Toothed driver of a pull starter; it turns the flywheel through the engine's pawls. Heights are from the reel's boss, on which it rests.

- Pivot: 8 mm steel sleeve. Its 11 mm flange holds the cam down at 6.5 mm; an 8.5 mm screw head reaches 12.5 mm.
- Pawls: two, opposite, 5 to 13 mm high. Noses reach in to 11.5 mm radius and push at 12.4 mm. They must ride over when the engine runs ahead.
- Drive is anticlockwise, seen from above.
- Coil spring inside: 21 mm outside, 15.9 mm inside when wound, top at 10.1 mm, rising to 10.6 mm. A 2 mm axial tip at 9.8 mm radius reaches 14.7 mm.
- Reel: recess 35 mm across, open at 2.8 mm. A box fills 100° of it up to 1.4 mm height; the cam must stop on its ends after 190° of travel: 180° clockwise and 10° anticlockwise from rest, where the spring's tip stands 107° anticlockwise from the box's middle. Spring seat below −4.9 mm.
- Load: 4.0 N m, or 320 N on one pawl.
- Top at most 16 mm.
- 50,000 a year.

Acetal slides well on steel and needs no bush, so the cam is one moulding. It is a cup over the spring, with a flange below and four teeth.

Each tooth reaches 13.6 mm radius and has a front 2.4 mm deep. The front is steep to hold the pawl; the back is rounded so that the pawl rides over it. A 45° bevel takes the end of the back down to the bore. Without it the back would end in an upright step from 11.2 to 12.1 mm radius; a pawl's nose would meet 0.6 mm of it and could catch when the engine runs ahead. The bevel costs about 4% of a tooth's section, at the end away from the pawl's push. Four teeth meet a pawl within a quarter turn. Between them are windows, where the mould halves meet, so no slides are needed.

A central boss guides the coil and bears on the sleeve over 6.1 mm: 320 / (8 × 6.1) = 6.6 MPa on average from one pawl. The dog's push can add more than half as much again. The upper edge bears several times the average, because the pawl pushes above the bore. A cup in the top sinks the screw head.

Ribs 3.3 mm thick tie the teeth to the boss. One has a countersunk hole for the spring's tip.

Under the flange a 70° dog, 5.5 mm high, runs between the ends of the reel's box. One pawl alone brings the tooth roots to around yield by estimate, so that load must stay rare.

The part in CadQuery (millimetres):

```python
"""Cam. The reel's boss, from which the brief gives heights, is at z = 21. The damper is the coil spring."""

from math import asin, cos, degrees, pi, radians, sin, tan
import cadquery as cq

DRAFT, FINE_DRAFT, WALL, ROOT_R = 1, 0.6, 2, 0.5
PLAY = 0.3
CAM_PLAY = 0.2
ARBOR_R, ARBOR_Z = 7.7, 21  # the bosses of reel and cam guide the damper, and meet at ARBOR_Z
BOX_ARC = 100
TEETH, TOOTH_R, TOOTH_ARC, TOOTH_LAND, TOOTH_BEVEL = 4, 13.6, 45, 20, 2.1
CAM_ANGLE, CAM_Z, CAM_BORE_R = 133, 35, 11.2
CAM_FLANGE_R, CAM_FLANGE_Z, CAM_FLANGE_T = 17.1, 24.5, 1.8
CUP_R, CUP_EDGE, ROOF_EDGE, EDGE_R = 6.2, 1.5, 0.8, 0.4
JOURNAL_L, TOOTH_RIB = 6.1, 3.3  # the bearing on the sleeve; the roof's thickness behind each tooth
TIP_BOSS_D, TIP_BOSS_H, TIP_LEAD = 5, 0.8, 0.8
DAMPER_TWIST, DAMPER_BACK = 180, 10  # the dog's travel each way; at its end the dog drives, before the coil can grip the bosses
DOG_ARC, DOG_T, DOG_H = 360 - BOX_ARC - DAMPER_TWIST - DAMPER_BACK, 2.6, 5.5
GATE_FLAT = 0.3  # keeps the gate's scar off the reel
WIRE_D, COIL_R, COIL_PITCH, LEG_BEND_R, TIP_LENGTH, DAMPER_ANGLE = 2, 9.5, 2.05, 2.5, 3.1, 121
COIL_SLOPE = COIL_PITCH / (2 * pi * COIL_R)
DAMPER = cq.Location((0, 0, 0), (0, 0, 1), DAMPER_ANGLE)
DAMPER_TIP = DAMPER * cq.Location((COIL_R, (LEG_BEND_R + TIP_LENGTH / 2) * COIL_SLOPE - LEG_BEND_R, CAM_Z))
SLEEVE_D = 8


def polar(r, angle):
    return r * cos(radians(angle)), r * sin(radians(angle))


def sector(inside, outside, start, arc):
    middle, end = start + arc / 2, start + arc
    return (
        cq.Workplane()
        .moveTo(*polar(outside, start))
        .threePointArc(polar(outside, middle), polar(outside, end))
        .lineTo(*polar(inside, end))
        .threePointArc(polar(inside, middle), polar(inside, start))
        .close()
        .val()
    )


def drafted(profile, z, height, draft):
    """A profile drawn at z = 0, extruded from z with sharp corners; a positive draft narrows it."""
    end = profile.offset2D(-abs(height) * tan(radians(draft)), "intersection")[0]
    return cq.Solid.makeLoft([profile.translate((0, 0, z)), end.translate((0, 0, z + height))], True)


def toothed(tooth):
    """One tooth's solid, repeated around the cam."""
    turns = [cq.Location((0, 0, 0), (0, 0, 1), CAM_ANGLE + i * 360 / TEETH) for i in range(TEETH)]
    return cq.Workplane(obj=cq.Compound.makeCompound([tooth.moved(turn) for turn in turns]))


def cam_hollow():
    """The room for the damper. It is as wide as the roof, so that core and cavity meet in the windows."""
    bore = cq.Workplane().circle(CAM_BORE_R).val()
    return drafted(bore, CAM_Z - WALL, CAM_FLANGE_Z - CAM_FLANGE_T - CAM_Z + WALL, -DRAFT)


roof_z, tip_hole = CAM_Z - WALL, (WIRE_D + PLAY) / 2
bevel_x, bevel_y = polar(CAM_BORE_R, -TOOTH_ARC)  # here the bevel, parallel to the front, meets the bore at 45 degrees

cam = cq.Workplane(origin=(0, 0, CAM_FLANGE_Z)).circle(CAM_FLANGE_R).extrude(-CAM_FLANGE_T)
cam = cam.cut(
    cq.Workplane(origin=(0, CAM_FLANGE_R - GATE_FLAT, CAM_FLANGE_Z))
    .box(CAM_FLANGE_R, WALL, 3 * CAM_FLANGE_T, centered=(True, False, True))
)

# the dog
dog = sector(CAM_FLANGE_R - DOG_T, CAM_FLANGE_R, BOX_ARC / 2 + DAMPER_TWIST, DOG_ARC)
cam = cam.union(drafted(dog, CAM_FLANGE_Z - CAM_FLANGE_T, -DOG_H, FINE_DRAFT))

# a steep front that drives the pawl, and a round back that it rides over, bevelled down to the bore
front = degrees(asin(ROOT_R / (TOOTH_R - ROOT_R)))  # where the rounded tip meets the land
tooth = (
    cq.Workplane()
    .moveTo(ARBOR_R, 0)
    .lineTo(polar(TOOTH_R - ROOT_R, -front)[0], 0)
    .tangentArcPoint(polar(TOOTH_R, -front), relative=False)
    .threePointArc(polar(TOOTH_R, -(front + TOOTH_LAND) / 2), polar(TOOTH_R, -TOOTH_LAND))
    .tangentArcPoint((bevel_x + TOOTH_BEVEL, bevel_y), relative=False)
    .hLine(-TOOTH_BEVEL - WALL)  # on past the bore, so that no step is left to catch the pawl
    .lineTo(*polar(ARBOR_R, -TOOTH_ARC))
    .close()
    .val()
)
cam = cam.union(toothed(drafted(tooth, CAM_Z, CAM_FLANGE_Z - CAM_Z, -DRAFT)))
cam = cam.edges().filter(lambda e: abs(e.Center().z - CAM_FLANGE_Z) < 0.01).fillet(ROOT_R)
cam = cam.edges(">Z").fillet(EDGE_R)
cam = cam.cut(cam_hollow())

# ribs tie the teeth to the boss; the damper's tip passes up through one, led in by a countersink
countersink = cq.Solid.makeCone(tip_hole + TIP_LEAD, tip_hole, TIP_LEAD)
ribs = toothed(drafted(tooth, roof_z, WALL - TOOTH_RIB, DRAFT))
ribs = ribs.cut(countersink.moved(DAMPER_TIP * cq.Location((0, 0, -TOOTH_RIB))))
cam = cam.union(ribs)

roof = (
    cq.Workplane(origin=(0, 0, roof_z))
    .circle(CAM_BORE_R)
    .extrude(WALL, taper=DRAFT)
    .edges(">Z")
    .fillet(ROOF_EDGE)
)
cam = cam.union(roof)

arbor = cq.Workplane(origin=(0, 0, ARBOR_Z)).circle(ARBOR_R).extrude(roof_z - ARBOR_Z, taper=-FINE_DRAFT)
cam = cam.union(arbor)

cup = cq.Workplane().circle(CUP_R).val()
cam = cam.cut(drafted(cup, CAM_Z, ARBOR_Z + JOURNAL_L - CAM_Z, DRAFT))
cam = (
    cam.edges(">Z")
    .filter(lambda e: e.geomType() == "CIRCLE" and abs(e.radius() - CUP_R) < 0.01)
    .fillet(CUP_EDGE)
)
cam = cam.cut(cq.Workplane().circle((SLEEVE_D + CAM_PLAY) / 2).extrude(CAM_Z + WALL))

tip = cq.Plane(DAMPER_TIP)
cam = cam.union(
    cq.Workplane(tip)
    .workplane(offset=-ROOT_R)
    .circle(TIP_BOSS_D / 2)
    .extrude(ROOT_R + TIP_BOSS_H, taper=DRAFT)
)
cam = cam.faces(">Z").edges().fillet(ROOT_R)
cam = cam.cut(
    cq.Workplane(tip)
    .workplane(offset=TIP_BOSS_H)
    .circle(tip_hole)
    .extrude(-(TOOTH_RIB + TIP_BOSS_H))
)

result = cam
```
